Main housing of a hollow robot joint. Datum: fixed link's face, z = 0, rear positive.

- Link: 70 mm outside, 58 mm hole, 12 M3 bolts from behind on a 64 mm circle, from 0°.
- Reducer at z = -7: brim bore 57 mm; 12 M2.5 screws on the same circle, from 15°, reaching in 3.8 mm; 2 mm dowel at 277.5°. Grease inside. Its 34.4 mm cup opens forward and flexes 0.18 mm.
- Rotor bearing, 27 mm outside: z = -15.3 to -11.3. Its retainer has four M1.6 screws on a 30.2 mm circle.
- Shaft seal, 28 mm: z = -10.3 to -6.3.
- Stator, 46.95 mm: z = -3.5 to 6.5, with room to 7.2 for varnish and thick sheet; windings reach -5.5.
- Next housing at z = 8.5: spigot 46.97 x 1.3 mm, four M1.6 screws on a 50 mm circle, 2 mm dowel.
- Loads: 18 N m torque, 40 N m tilt, about 25 W of heat to the link.
- 1,500 a year.

One piece has to centre gear, bearing, seal and stator, and lead the motor's heat into the link. I turn it from 6061, which conducts well, then drill, tap and anodise it.

The bearing lies ahead of the brim, so a 33.4 mm nose carries it inside the reducer's cup. That leaves 0.5 mm all round for the flexing wall, and 3.2 mm of nose wall, enough for the M1.6 threads. A 1 mm web separates bearing and seal and gives both a shoulder.

A 56.98 mm pilot, 1.2 mm high, centres the brim. The 47 mm stator bore runs out to the rear face, so the next housing's spigot enters the same bore and lines up with the stator. The wall round it is 4 mm.

The flange is 7 mm thick. The link's M3 threads go right through. The M2.5 holes are blind and stop about 1 mm short of the mounting face.

The part in CadQuery (millimetres):

```python
"""Front housing."""

import math
import cadquery as cq

FLANGE_D, FLANGE_T = 70, 7
BODY_D = 55
FRONT_L = 8.5
MIDDLE_L = 15.5
ROOT_D, ROOT_H = 57.6, 0.3  # low step where the body leaves the flange
BRIM_T, RING_W = 2, 11
EDGE, LEAD = 0.2, 0.3  # broken edges, lead-in chamfers
PILOT_PLAY = 0.02
PITCH = {1.6: 0.35, 2: 0.4, 2.5: 0.45, 3: 0.5, 4: 0.7}
MOUTH, MOUTH_ANGLE = 0.2, 60  # chamfer on a tapped or reamed hole
MOUTH_DEPTH = MOUTH / math.tan(math.radians(MOUTH_ANGLE / 2))
DRILL_POINT = 140
DOWEL_D = 2
DOWEL_IN = 3.5
DOWEL_TIGHT = DOWEL_D
DOWEL_TIGHT_DEPTH = DOWEL_IN + 0.3
REAM_STOCK, REAM_RUNOUT = 0.2, 0.6
LINK_PCD, LINK_M, LINK_ANGLES = 64, 3, range(0, 360, 30)  # the fixed link bolts here: 12 x M3 on PCD 64
RING_M, RING_SCREW_L, RING_SINK, RING_ANGLES = 2.5, 12, 4.8, range(15, 360, 30)
RING_DOWEL_ANGLE = 277.5
HOUSING_PCD, HOUSING_M, HOUSING_SCREW_L, HOUSING_ANGLES = 50, 1.6, 16, range(15, 360, 90)  # from the rear, so that no hole opens into the grease
HOUSING_SINK = 2.5
HOUSING_DOWEL_PCD = 51
HOUSING_DOWEL_ANGLE = 270
RETAINER_PCD, RETAINER_M, RETAINER_SCREW_L, RETAINER_ANGLES = 30.2, 1.6, 4, range(45, 360, 90)
BRIM_BORE = 57
FRONT_BEARING = (20, 27, 4)
ROTOR_SEAL = (22, 28, 4)
STATOR_SEAT = 47
COIL_END = 2
CAVITY_D = 45
PILOT_H, WALL_Z = 1.2, -6.3
NOSE_D, WEB_T, WEB_BORE = 33.4, 1, 25
RETAINER_T, RETAINER_SPIGOT = 1.2, 0.6
COIL_ROOM = 0.8
Z_REDUCER = -FLANGE_T
Z_ROTOR_SEAL = WALL_Z - ROTOR_SEAL[2]
Z_WEB = Z_ROTOR_SEAL - WEB_T
Z_SHAFT = Z_WEB - FRONT_BEARING[2]
Z_NOSE = Z_SHAFT - RETAINER_SPIGOT
Z_STACK = WALL_Z + COIL_ROOM + COIL_END
RING_GRIP = RING_SCREW_L - (RING_W - RING_SINK) - BRIM_T
HOUSING_GRIP = HOUSING_SCREW_L - (MIDDLE_L - HOUSING_SINK)
RETAINER_GRIP = RETAINER_SCREW_L - RETAINER_T
FRONT_HOUSING = [
    (NOSE_D, Z_NOSE, EDGE), (NOSE_D, Z_REDUCER - PILOT_H), (BRIM_BORE - PILOT_PLAY, Z_REDUCER - PILOT_H, LEAD), (BRIM_BORE - PILOT_PLAY, Z_REDUCER),
    (FLANGE_D, Z_REDUCER, EDGE), (FLANGE_D, 0, EDGE), (ROOT_D, 0), (ROOT_D - 2 * ROOT_H, ROOT_H), (BODY_D, ROOT_H), (BODY_D, FRONT_L, EDGE),
    (STATOR_SEAT, FRONT_L, LEAD), (STATOR_SEAT, Z_STACK), (CAVITY_D, Z_STACK), (CAVITY_D, WALL_Z), (ROTOR_SEAL[1], WALL_Z, LEAD), (ROTOR_SEAL[1], Z_ROTOR_SEAL),
    (WEB_BORE, Z_ROTOR_SEAL), (WEB_BORE, Z_WEB), (FRONT_BEARING[1], Z_WEB), (FRONT_BEARING[1], Z_NOSE, LEAD)]


def spots(pcd, angles, z=0, front=False):
    """Places on a bolt circle. Holes and screws there point forward, or rearward on a face that looks to the front."""
    spot = cq.Location((pcd / 2, 0, z), (1, 0, 0), 180 if front else 0)
    return [cq.Location((0, 0, 0), (0, 0, 1), a) * spot for a in angles]


def corners(outline):
    """An outline's corners as (radius, z), with the chamfers cut."""
    plain, points = [cq.Vector(row[0] / 2, row[1], 0) for row in outline], []
    for k, (row, p) in enumerate(zip(outline, plain)):
        beside = (plain[k - 1], plain[(k + 1) % len(plain)])
        points += [p + (q - p).normalized() * row[2] for q in beside] if len(row) > 2 else [p]
    return [(p.x, p.y) for p in points]


def turned(outline):
    """The outline revolved about Z."""
    return cq.Workplane("XZ").polyline(corners(outline)).close().revolve(360, (0, 0, 0), (0, 1, 0))


def point_length(d):
    return d / 2 / math.tan(math.radians(DRILL_POINT / 2))


def tap_sizes(m, grip):
    """Tap drill, depth of the thread and depth of the drill, for a screw that reaches in by grip."""
    return m - PITCH[m], grip + 2 * PITCH[m], grip + 4 * PITCH[m]


def through_hole(d, depth):
    """A hole from z = 0 down, with a chamfer at both ends."""
    return turned([(0, 0), (d + 2 * MOUTH, 0), (d, -MOUTH_DEPTH), (d, MOUTH_DEPTH - depth), (d + 2 * MOUTH, -depth), (0, -depth)])


def blind_hole(d, drill, depth, drill_depth):
    """A tapped or reamed hole under z = 0, with its chamfer and the drill's point."""
    return turned([(0, 0), (d + 2 * MOUTH, 0), (d, -MOUTH_DEPTH), (d, -depth), (drill, -depth), (drill, -drill_depth), (0, -drill_depth - point_length(drill))])


def tapped_hole(m, grip):
    return blind_hole(m, *tap_sizes(m, grip))


def dowel_hole(d, depth):
    return blind_hole(d, DOWEL_D - REAM_STOCK, depth, depth + REAM_RUNOUT)


def placed(hole, places):
    """A copy of the hole at each place."""
    return cq.Workplane("XY").newObject([hole.val().moved(place) for place in places])


result = (
    turned(FRONT_HOUSING)
    .cut(placed(through_hole(LINK_M, FLANGE_T), spots(LINK_PCD, LINK_ANGLES)))
    .cut(placed(tapped_hole(RING_M, RING_GRIP), spots(LINK_PCD, RING_ANGLES, Z_REDUCER, front=True)))
    .cut(placed(tapped_hole(RETAINER_M, RETAINER_GRIP), spots(RETAINER_PCD, RETAINER_ANGLES, Z_NOSE, front=True)))
    .cut(placed(tapped_hole(HOUSING_M, HOUSING_GRIP), spots(HOUSING_PCD, HOUSING_ANGLES, FRONT_L)))
    .cut(placed(
        dowel_hole(DOWEL_TIGHT, DOWEL_TIGHT_DEPTH),
        spots(LINK_PCD, [RING_DOWEL_ANGLE], Z_REDUCER, front=True) + spots(HOUSING_DOWEL_PCD, [HOUSING_DOWEL_ANGLE], FRONT_L),
    ))
)
```
